- The blower's half of its connector to the car. It hangs on two leads and receives the car's plug. 200,000 a year, -30 to 70 °C.
- Datum: the blades' front stop as z 0, wires toward positive; x and y across.
- Car's plug: a T, 18.6 long in x, with an 8.6 stem and a 12.6 bar that begins at x 1.2. It enters 12.5 deep. Its latch arm, 5.5 wide, runs beside the bar at x 10.7 to 12.6 and hooks behind an edge 8 mm from our mouth.
- Blade contacts: 6.3 x 0.8 blades reaching z -11. One is flat, centred x -4.8, y -0.6; one upright, centred x 5, y 0. Their bodies are 7.8 wide, 3.9 high, 17 long, with a floor window 3.6 wide, z 2.3 to 5.3. They load from the wire side and must lock.
- If the connector drops onto a metal panel, the blades mustn't be bent or bridged.

PA6 suits this housing, because its locking fingers must flex without cracking. It is moulded with a straight pull: everything opens either toward the mouth or toward the wires.

A shroud with 1 mm walls follows the car's T, 19 mm long inside at the mouth, so the plug enters one way only and polarity can't be reversed. It reaches z -14, 3 mm past the blades' tips, so a flat panel can't bend or bridge them.

Beside the bar a tunnel, 8 mm long, takes the plug's latch arm. It is open at both ends, and its far edge is what the latch hooks behind.

The back is 18 mm long and covers the contacts' crimps. In each cavity's floor a finger, 11 mm long and 1.2 thick, carries a barb that drops into the contact's window. The contact pushes it aside on the way in and can't pull back.

CAD program (FreeCAD, mm):

```python
"""Socket housing."""

import math

import FreeCAD as App
import Part
from FreeCAD import Vector

FINE_DRAFT = 0.5
TAB_W = 6.3
FINGER_L, FINGER_W, FINGER_T, BARB_W, BARB_H, BARB_L = 11, 3.5, 1.2, 3.2, 0.7, 2.6  # a finger locks each contact
BARB_X = 2.5
ROOM_H = 4.1
ENTRY_Z = (-0.1, 0.9)
STOP_T = 1.2
CORNER = 1.3
SOCKET_TEE = (21, 0, 11, 15)
SOCKET_BACK_TEE = (19, 0.8, 8.6, 11.2)
SHROUD_L, SHROUD_T, SOCKET_BACK, TUNNEL = 14, 1, 18, (3.5, 9.5, 8)


def seats(stem_x, stem_y, bar_x):
    """Where a housing's two contacts lie: one along the T's stem, one along its bar."""
    return [
        App.Placement(
            Vector(stem_x, stem_y, 0),
            App.Rotation(Vector(0, 0, 1), Vector(1, 0, 0), Vector(0, 1, 0)),
        ),
        App.Placement(
            Vector(bar_x, 0, 0),
            App.Rotation(Vector(0, 0, 1), Vector(0, 1, 0), Vector(-1, 0, 0)),
        ),
    ]


SOCKET_SEATS = seats(-4.8, -1, 5.4)


def outline(x0, x1, width, corner, z, rounded):
    """A rectangle at height z, rounded at its "<X" end, its ">X" end or both."""
    left = 0 if rounded == ">X" else corner
    right = 0 if rounded == "<X" else corner
    y = width / 2
    # centre, radius, start angle and the direction in which the bend ends
    bends = [
        (Vector(x0 + left, left - y, z), left, 180, Vector(0, -1, 0)),
        (Vector(x1 - right, right - y, z), right, 270, Vector(1, 0, 0)),
        (Vector(x1 - right, y - right, z), right, 0, Vector(0, 1, 0)),
        (Vector(x0 + left, y - left, z), left, 90, Vector(-1, 0, 0)),
    ]
    edges = []
    for i, (centre, radius, angle, out) in enumerate(bends):
        if radius > 0:
            edges.append(Part.makeCircle(radius, centre, Vector(0, 0, 1), angle, angle + 90))
        next_centre, next_radius = bends[(i + 1) % 4][:2]
        edges.append(Part.makeLine(centre + out * radius, next_centre + out * next_radius))
    return Part.Wire(edges)


def slab(x0, x1, width, corner, z0, z1, rounded=None):
    """A block from x0 to x1 with rounded corners, narrowing by the draft from z0 up to z1."""
    draft = (z1 - z0) * math.tan(math.radians(FINE_DRAFT))
    bottom = outline(x0, x1, width, corner, z0, rounded)
    top = outline(x0 + draft, x1 - draft, width - 2 * draft, corner - draft, z1, rounded)
    return Part.makeLoft([bottom, top], True, True)


def tee(length, step, stem, bar, z0, z1, inset=0):
    corner = CORNER - inset
    return slab(inset - length / 2, step + 4, stem - 2 * inset, corner, z0, z1, "<X").fuse(
        slab(step + inset, length / 2 - inset, bar - 2 * inset, corner, z0, z1)
    ).removeSplitter()


def shoulder_outline(x, y, draft, z):
    """A half circle about (x, y), closed by a rectangle toward +x."""
    radius, end = CORNER - draft, x + 3.5 - draft
    arc = Part.makeCircle(radius, Vector(x, y, z), Vector(0, 0, 1), 90, 270)
    sides = Part.makePolygon([
        Vector(x, y - radius, z),
        Vector(end, y - radius, z),
        Vector(end, y + radius, z),
        Vector(x, y + radius, z),
    ])
    return Part.Wire([arc] + sides.Edges)


def back_tee(length, step, stem, bar, height):
    """The bar's inner corners are round right down to the stem."""
    draft = height * math.tan(math.radians(FINE_DRAFT))
    body = slab(step + 2, length / 2, bar, CORNER, 0, height, ">X")
    for y in (CORNER - bar / 2, bar / 2 - CORNER):
        bottom = shoulder_outline(step + CORNER, y, 0, 0)
        top = shoulder_outline(step + CORNER, y, draft, height)
        shoulder = Part.makeLoft([bottom, top], True, True)
        body = body.fuse(shoulder).removeSplitter()
    return body.fuse(slab(-length / 2, step + 4, stem, CORNER, 0, height, "<X")).removeSplitter()


def along_contact(width, z0, z1, x0, x1, angle):
    """A bar of that section at x0, drawn along the contact to x1 and narrowing by the draft."""
    draft = abs(x1 - x0) * math.tan(math.radians(angle))
    sections = []
    for x, inset in ((x0, 0), (x1, draft)):
        y, low, high = width / 2 - inset, z0 + inset, z1 - inset
        sections.append(Part.makePolygon([
            Vector(x, -y, low),
            Vector(x, y, low),
            Vector(x, y, high),
            Vector(x, -y, high),
            Vector(x, -y, low),
        ]))
    return Part.makeLoft(sections, True, True)


def contact_room(length):
    """The cavity behind a contact's front stop; its floor lies 0.1 under the contact."""
    return along_contact(8.2, -0.1, ROOM_H - 0.1, 0, length, -FINE_DRAFT)


def contact_slots():
    """The blade's entry, and the slit that frees a finger in the cavity's floor."""
    root, under = BARB_X + FINGER_L, -0.1 - FINGER_T
    slit = along_contact(FINGER_W + 1.6, under - BARB_H - 0.2, 0.2, -STOP_T, root, FINE_DRAFT)
    finger = along_contact(FINGER_W, under, 0.3, BARB_X, root, -FINE_DRAFT)
    return [along_contact(TAB_W + 0.4, *ENTRY_Z, 0, -STOP_T, 0), slit.cut(finger)]


def contact_barb():
    """Square toward the front, a ramp toward the wire."""
    x, top = BARB_X, BARB_H - 0.1
    points = [(x, -FINGER_T / 2), (x + BARB_L, -FINGER_T / 2), (x + BARB_L, -0.3), (x + 0.7, top), (x, top)]
    profile = Part.makePolygon([Vector(px, -BARB_W / 2, pz) for px, pz in points + points[:1]])
    return Part.Face(profile).extrude(Vector(0, BARB_W, 0))


def shroud_room():
    return tee(*SOCKET_TEE, -SHROUD_L, -STOP_T, SHROUD_T)


def latch_tunnel(inset):
    end = SOCKET_TEE[0] / 2
    return slab(
        end if inset else end - 0.7,
        end + TUNNEL[0] - inset,
        TUNNEL[1] - 3 * inset,
        0.3 if inset else 0.8,
        -SHROUD_L,
        TUNNEL[2] - SHROUD_L,
    )


socket = tee(*SOCKET_TEE, -SHROUD_L, 0)
socket = socket.fuse(back_tee(*SOCKET_BACK_TEE, SOCKET_BACK).translated(Vector(-0.8, 0, 0)))
socket = socket.fuse(latch_tunnel(0)).removeSplitter()
socket = socket.cut(shroud_room()).cut(latch_tunnel(1.2))

for seat in SOCKET_SEATS:
    for cavity in [contact_room(SOCKET_BACK), *contact_slots()]:
        cavity.Placement = seat
        socket = socket.cut(cavity)
socket = socket.removeSplitter()
for seat in SOCKET_SEATS:
    barb = contact_barb()
    barb.Placement = seat
    socket = socket.fuse(barb)

result = socket.removeSplitter()
Part.show(result)
```
